This cover closes the middle of a toy spider and carries its eight legs. 200,000 a year. Datum in mm: x from the centre line, y toward the tail, z up from the ground.

- Leg pivots: x ±31.5, y -11.95, -0.65, 10.65 and 21.95. Hubs, 6.4 dia, fill z 19.9 to 23.4. Pins, 1.8 dia, hang from z 26.2 to 17.0. Tails, 5.8 wide, reach inward and swing up to 12° each way.
- A leg passes on about 5 N at its end, 61 out, before it bends.
- Tyres: 18 dia, x 24.7 to 28.7, axle at y 5, z 9.
- Base: 1.7 mm screws from below at (±27.6,-11.95) and (±28,31.4), into cups open to z 4.6.
- Head and rear shell: screws from above at (0,-10.6) and (±21,7), shells seated at z 29.5.
- The rear shell, the abdomen, is a dome 1 mm thick. An arched back on this cover lies under it and shows through its side windows, but stays open in the middle for a separate back plate. Two ribs in the shell, at x ±15.6 from y 64, bear on the cover's tail at z 13.
- Sliding links, x 18.3 to 24.2, tops z 19.3 but for tangs, 2.6 dia, x 17.7 to 24.8, that rise to z 22.1 into the leg tails, must stay down; so must switches, tops z 6.2, at (±15.5,60.5).

Each leg pin needs support on both sides of the hub, because 5 N at 61 mm is 305 N mm of tilt. A lug above and a pillar below hold it about 6.5 mm apart, so each hole sees 305 / 6.5 = 47 N. On a lug 2.6 mm thick that is 47 / (1.8 × 2.6) = 10 MPa, which ABS bears.

The lugs are 5 mm wide with round ends, and a beam along each side backs all four. The pillars are hollow under a 3 mm cap. Holes are 1.92 mm, so the pins turn freely.

It is one moulding. Slides from the sides form the 8.8 mm leg windows, the wheel arches and the gaps between lugs and pillars. The tyres have 0.8 mm of room round their tread.

Ribs inside stop 0.25 mm above the links and 0.2 mm above the switches, so neither can lift out. The last screws are 29 mm ahead of the switches, so this also needs the rear shell's ribs, which hold the cover's tail down. Posts take the screws from both directions.

CAD program (build123d, mm):

```python
"""Waist cover."""

import functools
import math
from build123d import *

WALL = 1.0
DRAFT = 1.0
SLOPE = math.tan(math.radians(DRAFT))
SIDES = (1, -1)  # left, right
SCREW_L = 6.0
PILOT_D = 1.35
BOSS_D = 3.8
CUP_TOP_Z = 4.6
AXLE_Y = 5.0
PIVOT_X, PIVOT_PITCH = 31.5, 11.3
PIVOT_Y = [AXLE_Y + (k - 1.5) * PIVOT_PITCH for k in range(4)]
HUB_Z0 = 19.9
PIN_D = 1.8
PIN_PLAY = 0.12
LINK_Z1 = 19.3
GUIDE_Y, GUIDE_X0, KEEPER_Z = (AXLE_Y - PIVOT_PITCH, AXLE_Y + PIVOT_PITCH), 17.0, LINK_Z1 + 0.25
TYRE_D = 18.0
WHEEL_W = 4.0
WHEEL_X = 24.7
AXLE_Z = TYRE_D / 2
BASE_Z = 1.6
BASE_T = 1.1
FLOOR_Z = BASE_Z + BASE_T
SWITCH_SIZE = (8.5, 3.7, 3.5)
SWITCH_KEEPERS = [(15.6, 61.5), (19.2, 60.0)]
DECK_Z, DECK_HALF, DECK_Y0, DECK_Y1 = 26.2, 26.4, -17.5, 34.5
LUG_W, LUG_Z, LEG_WINDOW_W = 5.0, 23.6, 8.8
PILLAR_R, PILLAR_CAP, TYRE_ROOM = 2.7, 3.0, 0.8
DECK_FOLDS = [[(15.4, -0.6), (19.6, 0.4), (24.6, 0.6)], [(19.6, -2.8), (22.4, -2), (25.8, -1.9)], [(22.6, 2.8), (24.2, 3.2), (25.8, 3.2)]]
LINTEL_X, LINTEL_Y = 23.2, (-16.3, 33.0)  # the beam behind all four lugs
SADDLE = [(25.1, -8), (25.1, 52), (19, 59.5), (10, 63.6)]  # the arched back of the cover
SHOULDER_Z, APRON_Z, BAND_Z = HUB_Z0, 5.5, 13.0
APRON_LOW = [(31.2, -30), (31.4, 19), (39.5, 25.5), (37, 45), (30, 60), (16, 71.5)]
APRON_HIGH = [(30.4, -30), (30.4, 21), (30.8, 27), (28, 44), (22, 55), (12, 64)]
COVER_POSTS = [(side * x, y) for x, y in ((27.6, PIVOT_Y[0]), (28, 31.4)) for side in SIDES]
ABDOMEN = (36.0, 4.0, 41.2, (37.5, 2.1), (41.0, 3.0), (38.0, 1.9))
SIDE_WINDOWS = [[(14.3, 15.3), (24.2, 23.6), (24.5, 30), (23.3, 36), (19.3, 35), (19.2, 26.2), (14.1, 20.1)], [(13, 57.2), (20, 49.5), (22, 51.6), (15, 59.4)]]
ABDOMEN_BOSS = (21.0, 7.0)
BOSS_FOOT_Z = 29.5
BACK_OUTLINE = [(1.5, 2.8), (10.5, 11.3), (11.9, 21), (16.4, 29.5), (16.6, 39), (18.6, 46), (13, 53.6), (0, 57)]
HEAD_BOSS_Y = -10.6


def sin(degrees):
    return math.sin(math.radians(degrees))


def cos(degrees):
    return math.cos(math.radians(degrees))


def both(half):
    """A whole outline from its left half."""
    return [*half, *[(-x, y) for x, y in reversed(half) if x]]


def flipped(points, side):
    return [(side * p[0], *p[1:]) for p in points]


def inset(points, by):
    """A polygon with every edge moved inward."""
    turn = math.copysign(1, sum(a[0] * b[1] - a[1] * b[0] for a, b in zip(points, points[1:] + points[:1])))
    out = []
    for a, b, c in zip(points[-1:] + points[:-1], points, points[1:] + points[:1]):
        u, v = (Vector(b) - Vector(a)).normalized(), (Vector(c) - Vector(b)).normalized()
        step = Vector(-u.Y - v.Y, u.X + v.X) * (turn * by / (1 + u.dot(v)))
        out.append((b[0] + step.X, b[1] + step.Y))
    return out


def tapered(low, z0, high, z1):
    return Solid.make_loft([Wire.make_polygon([(x, y, z) for x, y in points]) for points, z in ((low, z0), (high, z1))], ruled=True)


def prism(points, z0, z1, draft=0):
    """An upright prism on the polygon at z0, which narrows toward z1 by the draft."""
    if draft:
        return tapered(points, z0, inset(points, abs(z1 - z0) * math.tan(math.radians(draft))), z1)
    return Solid.extrude(Face(Wire.make_polygon([(x, y, z0) for x, y in points])), (0, 0, z1 - z0))


def rectangle(x0, x1, y0, y1):
    return [(x0, y0), (x1, y0), (x1, y1), (x0, y1)]


def slab(x0, x1, y0, y1, z0, z1):
    return prism(rectangle(x0, x1, y0, y1), z0, z1)


def rib(x0, x1, y0, y1, root, tip, draft=0.6):
    """A drafted rib, sized at its tip."""
    return prism(rectangle(x0, x1, y0, y1), tip, root, -draft)


def rod(start, way, length, d, end_d=None):
    plane = Plane(start, z_dir=way)
    return Solid.make_cone(d / 2, end_d / 2, length, plane) if end_d else Solid.make_cylinder(d / 2, length, plane)


def post(x, y, root, tip, d, draft=0.8):
    """A drafted post or core pin along z, sized at its tip."""
    length = abs(tip - root)
    return rod((x, y, tip), (0, 0, root - tip), length, d, d + 2 * length * math.tan(math.radians(draft)) if draft else None)


def bore(x, y, z0, z1, d):
    return post(x, y, z0, z1, d, 0)


def lead_in(at, way, d, size=0.3):
    """The chamfer at the mouth of a hole that runs from at along way."""
    return rod(Vector(at) - Vector(way) * 0.1, way, size + 0.2, d + 2 * size + 0.2, d - 0.2)


def pilot(x, y, mouth, way, depth=5.6):
    return [post(x, y, mouth - way * 0.1, mouth + way * depth, PILOT_D - 0.07, 0.7), lead_in((x, y, mouth), (0, 0, way), PILOT_D, 0.2)]


def arch(centre, across, up, half, rise, drop, draft=2):
    """A round-topped outline whose sides spread by the draft down to drop below its centre."""
    centre, across, up = Vector(centre), Vector(across), Vector(up)
    spread = math.tan(math.radians(draft))
    top = [centre + across * (half * cos(a)) + up * (rise * sin(a)) for a in range(0, 181, 30)]
    feet = [centre + across * (s * (half + drop * spread)) - up * drop for s in (-1, 1)]
    crown = Edge.make_spline(top, [up - across * spread, -up - across * spread], parameters=[k * (half + rise) * math.pi / 12 for k in range(7)], scale=False)
    return Wire([crown, Edge.make_line(top[-1], feet[0]), Edge.make_line(*feet), Edge.make_line(feet[1], top[0])])


def ridge(path, half, rise, drop, steps=tuple(k / 11 for k in range(12))):
    """A rounded ridge along a curve, or along part of it."""
    curve = Edge.make_spline([Vector(p) for p in path])
    return Solid.make_loft([arch(curve @ t, Vector((curve % t).Y, -(curve % t).X).normalized(), (0, 0, 1), half, rise, drop, 4) for t in steps])


def dome_plan(sizes, z, deep=0):
    """Half width, front and rear of a dome at a height, deep under its skin."""
    crown_y, z0, top, *reaches = sizes
    h = (z - z0) / (top - deep - z0)
    half, front, rear = ((reach - deep) * (1 - h ** n) ** (1 / n) for reach, n in reaches)
    return half, crown_y - front, crown_y + rear


@functools.cache
def dome(sizes, deep=0):
    """A dome lofted through its plans, from 5 to 6.5 over its widest line."""
    z0, top = sizes[1], sizes[2] - deep
    plans = []
    for h in (0.17, 0.33, 0.49, 0.63, 0.75, 0.85, 0.92, 0.965, 0.988, 0.998):
        z = z0 + h * (top - z0)
        plans.append((z, *dome_plan(sizes, z, deep)))
    z, half, front, rear = plans[0]
    plans.insert(0, (z - 6, half + 0.3, front - 0.3, rear + 0.3))
    rings = [[Vector(half * sin(a), (front + rear) / 2 + (rear - front) / 2 * cos(a), z) for a in range(10, 370, 30)] for z, half, front, rear in plans]
    return Solid.make_loft([Wire([Edge.make_spline(ring, periodic=True, parameters=list(range(13)))]) for ring in rings])


def across(profile, x0=-70, x1=70):
    """A prism along x on a polygon of (y, z)."""
    return Solid.extrude(Face(Wire.make_polygon([(x0, y, z) for y, z in profile])), (x1 - x0, 0, 0))


def turned(profile):
    """A body of revolution about z on a polygon of (radius, z)."""
    return Solid.revolve(Face(Wire.make_polygon([(r, 0, z) for r, z in profile])), 360, Axis.Z)


def pair(shapes):
    """Left-hand shapes and their mirror images."""
    return [*shapes, *(shape.mirror(Plane.YZ) for shape in shapes)]


def hanging_post(x, y, root, tip=CUP_TOP_Z):
    """A post that takes a screw from below."""
    return post(x, y, root, tip, BOSS_D).cut(*pilot(x, y, tip, 1), lead_out((x, y, tip), (0, 0, 1), BOSS_D))


def lead_out(at, way, d, size=0.3):
    """What a chamfer takes off the end of a pin that runs from at along way."""
    ring = turned([(d / 2 - size - 0.1, -0.1), (d / 2 + 0.3, -0.1), (d / 2 + 0.3, size + 0.3)])
    return ring.moved(Location(Plane(at, z_dir=way)))


def pillar(y, r, z0, z1, back):
    """A rounded pillar on the left pivot at y, which widens a little toward its foot and back into the apron."""
    def plan(r, z):
        ends = [(PIVOT_X + r * sin(10), y + way * r * cos(10), z) for way in SIDES]
        roots = [(back, y + way * (r / cos(10) + (PIVOT_X - back) * math.tan(math.radians(10))), z) for way in SIDES]
        corners = [ends[1], roots[1], roots[0], ends[0]]
        return Wire([Edge.make_three_point_arc(ends[0], (PIVOT_X + r, y, z), ends[1]), *(Edge.make_line(a, b) for a, b in zip(corners, corners[1:]))])

    return Solid.make_loft([plan(r + (z1 - z0) * SLOPE, z0), plan(r, z1)], ruled=True)


def cover_skin():
    """The waist cover's outside: apron, deck, lugs and the pillars under them, and the arched back that shows through the abdomen's side windows."""
    with BuildPart() as skin:
        add(tapered(both(APRON_LOW), APRON_Z, both(APRON_HIGH), SHOULDER_Z))
        add(slab(-3, 3, APRON_LOW[-1][1] - 1.5, APRON_LOW[-1][1] + 0.2, APRON_Z, APRON_Z + 1.2))  # land for the gate
        add(rib(-DECK_HALF, DECK_HALF, -30, DECK_Y1 + 2, 15, DECK_Z))
        add(across([(-40, 0), (DECK_Y0 - 0.4, 0), (DECK_Y0, 30), (-40, 30)]), mode=Mode.SUBTRACT)
        add(across([(DECK_Y1 + 0.3, BAND_Z), (80, BAND_Z), (80, 30), (DECK_Y1, 30)]), mode=Mode.SUBTRACT)
        with BuildSketch(Plane.XY.offset(LUG_Z)):
            with Locations([(side * (PIVOT_X - 1.5), y) for side in SIDES for y in PIVOT_Y]):
                SlotCenterToCenter(3, LUG_W)
            with Locations([(side * (DECK_HALF + 1.5), y) for side in SIDES for y in PIVOT_Y]):
                Rectangle(4, LUG_W)
        extrude(amount=DECK_Z - LUG_Z)
        add(pair([pillar(y, PILLAR_R, APRON_Z, HUB_Z0, PIVOT_X - 2.6) for y in PIVOT_Y]))
        add(pair([ridge([(x, y, DECK_Z - 0.2) for x, y in fold], 0.9, 0.5, 0.3) for fold in DECK_FOLDS]), clean=False)
        add(dome(ABDOMEN, WALL + 0.15) & prism(both(SADDLE), DECK_Z - 2, 50, 0.7), clean=False)
        add([dome(ABDOMEN, 0.5) & prism(inset(flipped(SIDE_WINDOWS[0], side), 0.2), DECK_Z + 1, 50) for side in SIDES], clean=False)
        add(prism(inset(both(BACK_OUTLINE), -0.3), DECK_Z + 1, 50), mode=Mode.SUBTRACT, clean=False)
        x, y = ABDOMEN_BOSS
        for at in ((x, y), (-x, y), (0, HEAD_BOSS_Y)):
            add(post(*at, DECK_Z - 0.5, BOSS_FOOT_Z, BOSS_D), clean=False)
            add(pilot(*at, BOSS_FOOT_Z, -1), mode=Mode.SUBTRACT, clean=False)
        windows = [slab(DECK_HALF - 2, DECK_HALF + 1, y - LEG_WINDOW_W / 2, y + LEG_WINDOW_W / 2, SHOULDER_Z, LUG_Z) for y in PIVOT_Y]
        wheel_arch = across([(AXLE_Y - 10.5, 4), (AXLE_Y + 10.5, 4), (AXLE_Y + 9.5, 10.5), (AXLE_Y - 9.5, 10.5)], 28, 36)
        pin_holes = [hole for y in PIVOT_Y for hole in (bore(PIVOT_X, y, LUG_Z, DECK_Z, PIN_D + PIN_PLAY), lead_in((PIVOT_X, y, DECK_Z), (0, 0, -1), PIN_D + PIN_PLAY, 0.12))]
        add(pair([*windows, wheel_arch, *pin_holes]), mode=Mode.SUBTRACT, clean=False)
    return skin.part


def cover_rooms():
    """Its hollow, which leaves the apron's front wall and the walls from the beams up to the arched back, and the room in the pillars and over the tyres."""
    apron = tapered(inset(both(APRON_LOW), 1.2 * WALL), APRON_Z - 0.1, inset(both(APRON_HIGH), 1.1 * WALL), SHOULDER_Z - 1.2 * WALL)
    front_walls = pair([rib(DECK_HALF - WALL + 0.3, 40, -40, DECK_Y0 + 0.7, SHOULDER_Z, APRON_Z - 1)])
    saddle = inset(both(SADDLE), -0.1)
    waist = rib(WALL - DECK_HALF, DECK_HALF - WALL, -28, DECK_Y1 + 4, 10, DECK_Z - WALL)
    side_walls = pair([rib(LINTEL_X, 40, *LINTEL_Y, 45, LUG_Z)])
    back = (dome(ABDOMEN, 2 * WALL + 0.15) & prism(inset(saddle, 0.05), DECK_Z - 1.5, 50)).cut(*side_walls)
    pillars = [hollow for y in PIVOT_Y for hollow in (pillar(y, PILLAR_R - WALL, APRON_Z - 0.5, HUB_Z0 - PILLAR_CAP, PIVOT_X - 3), bore(PIVOT_X, y, 10, HUB_Z0, PIN_D + PIN_PLAY))]
    tyre = rod((WHEEL_X - 0.5, AXLE_Y, AXLE_Z), (1, 0, 0), WHEEL_W + 1, TYRE_D + 2 * TYRE_ROOM)
    return [apron.cut(*front_walls), waist, prism(saddle, DECK_Z - WALL, 10, -0.6), back, *pair([*pillars, tyre]), slab(-70, 70, -60, 100, -20, APRON_Z)]


def cover_inside():
    """Screw posts, the beams behind the lugs, and the ribs that keep the links and the switches down."""
    middle = post(0, HEAD_BOSS_Y, DECK_Z - 0.5, BOSS_FOOT_Z - SCREW_L - 0.6, BOSS_D).cut(*pilot(0, HEAD_BOSS_Y, BOSS_FOOT_Z, -1))
    ribs = [rib(GUIDE_X0, DECK_HALF - 0.5, y - 0.6, y + 0.6, DECK_Z - 0.5, KEEPER_Z) for y in GUIDE_Y]
    ribs.append(rib(GUIDE_X0 - 0.07, DECK_HALF - 1, GUIDE_Y[1] - 0.67, GUIDE_Y[1] + 0.67, 36, DECK_Z - 1) & dome(ABDOMEN, 1.6 * WALL))
    ribs.append(rib(LINTEL_X, DECK_HALF - 0.5, *LINTEL_Y, DECK_Z - 0.5, LUG_Z))
    apron = tapered(inset(both(APRON_LOW), 0.6 * WALL), APRON_Z, inset(both(APRON_HIGH), 0.5 * WALL), SHOULDER_Z - 0.6 * WALL)
    ribs += [rib(x - 0.5, x + 0.5, y, 75, BAND_Z, FLOOR_Z + SWITCH_SIZE[2] + 0.2) & apron for x, y in SWITCH_KEEPERS]
    return [middle, *(hanging_post(x, y, SHOULDER_Z - 0.5) for x, y in COVER_POSTS), *pair(ribs)]


skin = cover_skin()
rooms = cover_rooms()
inside = cover_inside()

with BuildPart() as piece:
    add(skin, clean=False)
    for room in rooms:
        add(room, mode=Mode.SUBTRACT, clean=False)
    add(inside, clean=False)

result = piece.part
```
